- Holds the small motor that bends a robot's wrist, and slides to tension its belt.
- Datum: motor axis, and the casting's machined face as z = 0; x points along the belt to the wrist.
- Casting: a window of 46 × 42 mm around the axis, with M4 threads at (−28, ±10), (−12, −28) and (14, −28).
- Motor: hangs inward through the window. Spigot Ø30, two M3 × 10 screws on a 45 circle at 45° and 225°, passing 6.6 mm of flange.
- Belt: 9 wide, on pulleys whose shafts are 126 mm apart. Its two runs leave 18 mm between them, up to 15 mm above the face.
- Tensioning: an M3 bolt comes from x = 40 along the belt's middle line, 11.5 mm above the face, and pushes toward the motor. At least 1 mm of slide each way.
- Belt pull: about 40 N peak.
- Yearly need: 600.

The bolt pushes above the face while the motor hangs below it, so I need a flat plate with something standing up to push on. Laser-cut DC01 with one bent tab does both in one piece.

Thickness comes from the motor screws: 10 mm less 6.6 of flange leaves 3.4 mm, and a 3.42 mm plate uses all of it as thread, a little over one diameter. For a 40 N belt pull that is ample.

The tab stands at x = 33, between the two runs of the belt. It is 12 mm wide in the 18 mm available, so 3 mm stays free each side, and 17 mm high, so the bolt meets it well below the top edge.

Four slots with 3 mm of travel lie outside the window along the belt's direction. The hole for the spigot is 30.3 mm, a laser-cut clearance, since the belt sets the motor's position anyway. Zinc plating protects the steel.

CAD program (OpenSCAD, mm):

```openscad
// J5 motor plate. The tension bolt pushes on its tab.

$fn = 96;
eps = 0.01;

clear_m4 = 4.5;

motor_spigot = 30;
motor_pcd = 45;
motor_screw = 3;
motor_screws = 2;

j5_slots = [[-28, -10], [-28, 10], [-12, -28], [14, -28]];
plate_t = 3.42;
j5_tab = 33;
tab_w = 12;
tab_h = 17;
tab_r = 3.5;

j5_plate_edge = 22;

module bolt_circle(pcd, count, first = 0) {
    for (k = [0 : count - 1])
        rotate(first + 360 * k / count) translate([pcd / 2, 0]) children();
}

module slot(length, d) {
    hull()
        for (x = [-length / 2, length / 2])
            translate([x, 0]) circle(d = d);
}

function arc(c, r, from, to, steps = 24) =
    [for (i = [0 : steps])
        let (a = from + (to - from) * i / steps)
        [c + r * cos(a), c + r * sin(a)]];

// A strip bent square: its foot lies on z = 0 toward +x, its leg stands on x = 0.
module angle_piece(foot, height, width, thick, radius) {
    bend = radius + thick;
    rotate([90, 0, 0])
        linear_extrude(width, center = true)
            polygon(concat(
                [[foot, 0], [foot, thick]],
                arc(bend, radius, 270, 180),
                [[thick, height], [0, height]],
                arc(bend, bend, 180, 270)
            ));
}

module j5_plate_blank() {
    difference() {
        offset(r = 4) offset(delta = -4)
            polygon([
                [-36, -18], [-20, -34], [j5_plate_edge, -34],
                [j5_plate_edge, 21], [-20, 21], [-36, 17]
            ]);
        circle(r = motor_spigot / 2 + 0.15);
        for (p = j5_slots)
            translate(p) slot(3, clear_m4);
    }
}

difference() {
    union() {
        linear_extrude(plate_t) j5_plate_blank();
        translate([j5_tab, 0, 0])
            rotate([0, 0, 180])
                angle_piece(j5_tab - j5_plate_edge + eps, tab_h, tab_w, plate_t, tab_r);
    }
    // motor threads
    translate([0, 0, -2])
        linear_extrude(plate_t + 4)
            bolt_circle(motor_pcd, motor_screws, 45) circle(d = motor_screw);
}
```
